- Carries one pole's current from a circuit breaker down to the site's cables.
- Datum: the breaker's terminal screw, M12. All positions are below it, on one vertical line.
- The breaker's terminal recess is 48 mm wide and ends 21 mm above the screw.
- An insulating support, 30 mm high, holds the bar with an M8 screw 41 mm below.
- Cables: two of 185 mm² with M12 lugs, palms 35 mm wide, which may lie on both faces. The end must have the usual pattern of holes, 20 and 60 mm from its edge.
- Neighbouring poles are 70 mm apart.
- 650 A continuous, 400 V, in a closed cabinet.
- 600 a year.

650 A in a closed cabinet calls for a low current density, so I take flat copper of 40 × 10 mm. That is 1.6 A/mm² in the full section and 650 / 265 = 2.5 beside a 13.5 mm hole.

The 40 mm width fits the breaker's recess, backs the whole palm of a 35 mm lug, and leaves 30 mm of air to the next pole's bar.

The bar is straight and 161 mm long, sawn from stock and drilled. It ends 20 mm above the breaker's screw and 141 mm below it. The lug holes lie 81 and 121 mm down, which gives the usual end pattern. A lug on the upper one still clears the support by 7.5 mm.

The M8 screw into the support takes the cables' weight and pull off the breaker's terminal. The bar is tinned all over, so that its joints stay bright under copper lugs.

The model, in build123d:

```python
"""Load bar.

z runs upward from the cabinet's floor: the breaker's terminal screw lies at z = 281. The bar's back is at y = 0.
"""

from build123d import *

CLEAR = {4: 4.5, 5: 5.5, 6: 6.6, 8: 9, 10: 11, 12: 13.5, 16: 18}  # clearance hole for each thread
BAR_W = 40
BAR_T = 10
BAR_HOLES = (20, 60)
BREAKER_Z = 400
BREAKER = (280, 103, 276)
BREAKER_PAD = 40
LOAD_BAR_END = 140
SUPPORT_Z = (240, 660)
ADD, CUT = Mode.ADD, Mode.SUBTRACT
X, Y, Z = Vector(1, 0, 0), Vector(0, 1, 0), Vector(0, 0, 1)
WAY = {"X": X, "Y": Y, "Z": Z}


def both(half, middle=0):
    return (middle - half, middle + half)


def mid(span):
    return sum(span) / 2


def inset(span, by):
    return (span[0] + by, span[1] - by)


def grid(us, vs):
    return [(u, v) for u in us for v in vs]


def across(axis, at):
    return {"X": Plane.YZ.offset(at), "Y": Plane.XZ.offset(-at), "Z": Plane.XY.offset(at)}[axis]


def pull(sketch, axis, span, mode=ADD):
    extrude(sketch, amount=span[1] - span[0], dir=WAY[axis], mode=mode)


def pads(axis, span, size, centres=((0, 0),), radius=0, mode=ADD):
    with BuildSketch(across(axis, span[0])) as sketch:
        with Locations(*centres):
            RectangleRounded(*size, radius) if radius else Rectangle(*size)
    pull(sketch.sketch, axis, span, mode)


def block(x, y, z, mode=ADD):
    pads("Z", z, (abs(x[1] - x[0]), abs(y[1] - y[0])), [(mid(x), mid(y))], mode=mode)


def bosses(axis, span, d, centres=((0, 0),), bore=0, mode=ADD):
    with BuildSketch(across(axis, span[0])) as sketch:
        with Locations(*centres):
            Circle(d / 2)
            if bore:
                Circle(bore / 2, mode=CUT)
    pull(sketch.sketch, axis, span, mode)


def holes(axis, span, d, centres=((0, 0),)):
    bosses(axis, span, d, centres, mode=CUT)


BREAKER_ENDS = both(BREAKER[2] / 2, BREAKER_Z)
BAR_ENDS = inset(BREAKER_ENDS, BREAKER_PAD - 1)
POLE_SCREW_Z = inset(BAR_ENDS, -BAR_HOLES[0])

with BuildPart() as part:
    block(both(BAR_W / 2), (0, BAR_T), (LOAD_BAR_END, BAR_ENDS[0]))
    holes("Y", (0, BAR_T), CLEAR[12], grid([0], [POLE_SCREW_Z[0], *(LOAD_BAR_END + z for z in BAR_HOLES)]))  # bar end 40
    holes("Y", (0, BAR_T), CLEAR[8], [(0, SUPPORT_Z[0])])

result = part.part
```
